On a dust collector, two hoses join a round drum through a short box on its side. The box is a folded channel that stands against the drum, open at top and bottom. This part closes one of those openings, and the same part must fit both.

- Datum: the drum's axis.
- Drum: 250 outside diameter.
- Channel: 1.5 mm sheet steel, outer faces at ±115 sideways, its outer wall 140 from the axis. Its sides end on the drum, 52.5 from the axis measured toward that wall.
- Suction inside, wood dust and chips; the joint must be airtight and leave no ledge inside.
- 120 a year.

The opening is bounded by three straight edges and an arc, so the lid is a flat laser-cut blank with no bends. I take the same 1.52 mm DC01 as the channel, so both sides of the weld heat alike.

The lid lies on the channel's end and not inside it. It stands 1 mm proud of each side, which gives the weld a small step to sit in and covers a slightly wide fold. Nothing projects into the air stream. At the outer wall it is flush.

The drum side is an arc of 250.4 mm diameter, which leaves 0.2 mm all along: enough for a rolled drum that is not quite round, and narrow enough to weld shut. The tips are cut off square, 3 mm short of the ends of the channel's sides, so they are not knife-sharp; the weld fills the small gap that this leaves.

The blank is symmetrical. Turned over, it fits the other end, and one part serves both.

CAD program (OpenSCAD, mm):

```openscad
// Branch lid.

$fn = 96;

SKIN = 1.52;
DRUM_D = 250;
BRANCH_X = -140;
BRANCH_HALF = 115;

DRUM_R = DRUM_D / 2;
BRANCH_ROOT = -sqrt(pow(DRUM_R, 2) - pow(BRANCH_HALF - SKIN, 2)) - 0.1;

CORNER_R = 3;
eps = 0.01;

module outline() {
    half = BRANCH_HALF + 1;
    hull() {
        for (side = [-1, 1])
            translate([BRANCH_X + CORNER_R, side * (half - CORNER_R)])
                circle(r = CORNER_R);
        translate([BRANCH_ROOT - 4, -half])
            square([1, 2 * half]);
    }
}

difference() {
    linear_extrude(height = SKIN)
        outline();
    translate([0, 0, -eps])
        cylinder(d = DRUM_D + 0.4, h = SKIN + 2 * eps, $fn = 360);
}
```
